- Holds two LED spots on the outside of a drone's nose.
- Datum: the nose skin, 2.2 mm thick and flat here; z points out of it.
- Each spot has a body 21 mm across and 14 mm long, with a lens 18.6 mm across standing 3 mm out of its front.
- The spots sit one above the other, 36 mm apart, with 8 mm free behind them for their leads.
- The skin has two 3.6 mm holes, 8 mm either side of the centre, and a 7 mm cable hole 12 mm above it.
- The fixings must be reached from inside the nose, so that none show.
- Sun, spray, hosing, and knocks in the pickup.
- We need 40,000 a year.

This is a small box, open toward the nose, so the skin closes its back and the mould needs no slides. ASA keeps its colour and toughness in the sun.

Two spots at 36 mm pitch set the outline: 33 x 70 mm, with 2 mm walls. The depth is 8 mm for leads, 14 mm for the bodies and a 2 mm front, 24 mm in all. Two 19 mm holes let the lenses through by 1 mm, while the wider bodies stop against the front from inside and are glued there.

Two bosses between the spots stand over the skin's 3.6 mm holes. Their 2.45 mm holes take 2.9 mm self-tapping screws from inside the nose, so no screw shows outside. Each boss blends into the front with a small radius. The screws would be content with holes 9 mm deep, but the other 13 mm of each boss would then be solid, about 6 mm thick on a 2 mm front, and would leave a sink mark outside. So the holes run 22 mm deep, level with the front's inner face; at 0.6° draft that leaves boss walls of 1.7 to 2.2 mm. On a 2 mm front these can still leave a faint ring, which a fine grain on the front hides.

The outer edges are rounded by 2 mm against knocks, and the walls have 1.5° draft.

Hosing would drive water past a dry rim, and in a closed box it would stand round the lower spot. So the rim gets a bead of neutral-cure silicone along its top and sides when it is fitted, and the spots' glue runs all round to shut the front. The nose is in two pieces, and their joint crosses 18 mm below the lamp's centre. The bead stops there, so that the lower piece can go on after the lamp and come off again.

Water that gets in below the joint leaves by a slot in the middle of the lower wall. The lamp looks 4° down and the wall's draft takes back only 1.5°, so the wall falls toward the front, and a notch 3 mm deep at the rim would leave 0.8 mm of water there. The slot therefore runs 20 mm deep, almost to the front. It is 7 mm wide at the rim and 4.6 mm at its end, as the mould's halves shut on each other along its sides; it needs no slide. A jet from below can still wet the lower spot through it, so the same silicone covers the leads where they enter the spots.

CAD program (CadQuery, mm):

```python
"""Lamp housing."""

from math import radians, tan
import cadquery as cq

SIDES = (1, -1)
LAMP_SIZE = (33, 70, 24)
LAMP_PITCH = 36
SHUT_OFF = 3.5  # the lean of an edge along which the halves of a mould shut on each other


def lean(angle):
    return tan(radians(angle))


def centred(length, width, r):
    return cq.Sketch().rect(length, width).vertices().fillet(r)


def peg(at, direction, d, height, draft):
    """A round boss or hole of diameter d at its foot, narrowing by the draft."""
    cone = cq.Solid.makeCone(d / 2, d / 2 - height * lean(draft), height, cq.Vector(*at), cq.Vector(*direction))
    return cq.Workplane(obj=cone)


w, h, depth = LAMP_SIZE
lamp = (
    cq.Workplane("XY")
    .placeSketch(centred(w, h, 7))
    .extrude(depth, taper=1.5)
    .faces(">Z")
    .edges()
    .fillet(2)
)
cavity = (
    cq.Workplane("XY")
    .placeSketch(centred(w - 4, h - 4, 5))
    .extrude(depth - 2, taper=1.5)
    .faces(">Z")
    .edges()
    .fillet(1)
)
lamp = lamp.cut(cavity)

# bosses, blended into the wall they stand on
for s in SIDES:
    lamp = lamp.union(peg((s * 8, 0, depth - 2), (0, 0, -1), 6.4, depth - 2, 0.7))
lamp = lamp.edges(
    cq.selectors.BoxSelector((-12, -4, depth - 2.5), (12, 4, depth - 1.5), boundingbox=True)
).fillet(0.6)

windows = (
    cq.Workplane("XY", origin=(0, 0, depth - 2))
    .rarray(1, LAMP_PITCH, 1, 2)
    .circle(19 / 2)
    .extrude(2)
)
lamp = lamp.cut(windows)
for s in SIDES:
    lamp = lamp.cut(peg((s * 8, 0, 0), (0, 0, 1), 2.45, depth - 2, 0.6))  # down to the front, which a solid boss would sink

# drain; the lower wall falls toward the front
drain = cq.Workplane("XY").center(0, 1 - h / 2).rect(7, 8).extrude(depth - 4, taper=SHUT_OFF)
lamp = lamp.cut(drain)

result = lamp
```
